Two of these plates, one each side, make the body of a welded pedestal. It stands on a moulding machine and reaches out to one side under a long steel beam.

Datum: the middle of the foot's upper face, x positive away from the reach, z up. The foot runs from x = -175 to 175 and y = -92 to 92. The top plate's underside is at z = 335.15, from x = -1178 to 82, and is 184 wide. Cross plates between the sides hold their inner faces 160.12 apart. Foot and top plate are welded on along the outside, the foot also along the inside.

The beam lies on the top plate along the plate's whole length and is screwed to it. At worst a carriage on the beam presses down with 1.9 kN at x = -1482. The beam itself runs out to x = -1770 and weighs about 0.4 kN per metre with its rails. The beam carries its own twist. The shop is warm and slightly oily. Yearly need: 600.

The load hangs far beyond the foot, so bending is greatest where the reach leaves the foot and falls toward the free end. The plate follows that: 268 mm deep at x = -196, tapering to 60 mm at x = -1150, where the beam above carries most of the bending itself.

I use 7.94 mm mild steel plate, laser-cut, since the outline is free at that process and the steel welds well. With the inner faces 160.12 apart, this thickness leaves a 4 mm ledge on foot and top plate for the outside fillet weld.

At the root the pair sees 1.9 kN × 1,286 mm = 2.4 kN m from the carriage and 0.4 kN/m × (1.574 m)² / 2 = 0.5 kN m from the beam's weight, or 2.9 × 10⁶ / (2 × 7.94 × 268² / 6) = 15 MPa. Two 42 mm holes lie along the reach. Even if the sides carried everything, the stress would be about 46 MPa at the outer hole and 75 MPa at the thin end. The underside's two corners along the reach are rounded, 20 and 22 mm.

CAD program (build123d, mm):

```python
"""Pedestal side. x and z run from the brief's datum; y = 0 is the middle of the plate's thickness, which stands at y = -84.03 or 84.03 in the pedestal."""

import math
from build123d import *

FOOT_T = 19.05
BEAM_TOP = 471
BEAM_H = 101.6
BEAM_Z = BEAM_TOP - BEAM_H
SOLE_PAD = (38.1, 5)
TOP_SEAT = (56, 2.5)
SIDE_T = 7.94
TOP_T = 12.7
SOLE_Z = BEAM_Z - SOLE_PAD[1]
TOP_Z = SOLE_Z + TOP_SEAT[1] - TOP_T
SIDE_H = TOP_Z - FOOT_T
SIDE_OUTLINE = [(172, 0), (78, SIDE_H), (-1174, SIDE_H), (-1150, 275, 20), (-196, 67, 22), (-174, 0)]
SIDE_EYE_D, SIDE_EYE_X, SIDE_EYE_Z = 42, (-350, -742), 296
CUT = Mode.SUBTRACT


def about(size, middle=0):
    return middle - size / 2, middle + size / 2


def rounded(corners, closed=True):
    """For each corner (a, b) or (a, b, radius): where its arc starts, its middle and its end; the bare point if it is sharp."""
    points, out = [Vector(*c[:2]) for c in corners], []
    for i, (corner, p) in enumerate(zip(corners, points)):
        if len(corner) < 3 or not corner[2]:
            out.append([p])
            continue
        back, on = (points[i - 1] - p).normalized(), (points[(i + 1) % len(points)] - p).normalized()
        half = math.acos(back.dot(on)) / 2
        leg, rise = corner[2] / math.tan(half), corner[2] / math.sin(half) - corner[2]
        out.append([p + back * leg, p + (back + on).normalized() * rise, p + on * leg])
    return out


def outline(corners, *windows):
    """A face with straight sides and rounded corners."""
    def wire(corners):
        turns, edges = rounded(corners), []
        for turn, following in zip(turns, turns[1:] + turns[:1]):
            if len(turn) == 3:
                edges.append(Edge.make_three_point_arc(*turn))
            if (following[0] - turn[-1]).length > 1e-6:
                edges.append(Edge.make_line(turn[-1], following[0]))
        return Wire(edges)
    face = Face(wire(corners), [wire(w) for w in windows])
    return face if face.normal_at().Z > 0 else -face


def disc(d, a=0, b=0):
    return Face(Wire.make_circle(d / 2, Plane((a, b, 0))))


def pad(axis, sections, span, mode=Mode.ADD):
    """Sketches the sections across an axis (x: y and z; y: x and z; z: x and y) and extrudes them over the span."""
    lo, hi = sorted(span)
    plane = {"x": Plane.YZ.offset(lo), "y": Plane.XZ.offset(-hi), "z": Plane.XY.offset(lo)}[axis]
    with BuildSketch(plane) as sketch:
        add(sections)
    extrude(sketch.sketch, amount=hi - lo, dir=plane.z_dir, mode=mode)


def pocket(axis, sections, span):
    pad(axis, sections, span, CUT)


with BuildPart() as side:
    pad("y", outline(SIDE_OUTLINE), about(SIDE_T))
    pocket("y", [disc(SIDE_EYE_D, x, SIDE_EYE_Z) for x in SIDE_EYE_X], about(SIDE_T))

result = side.part
```
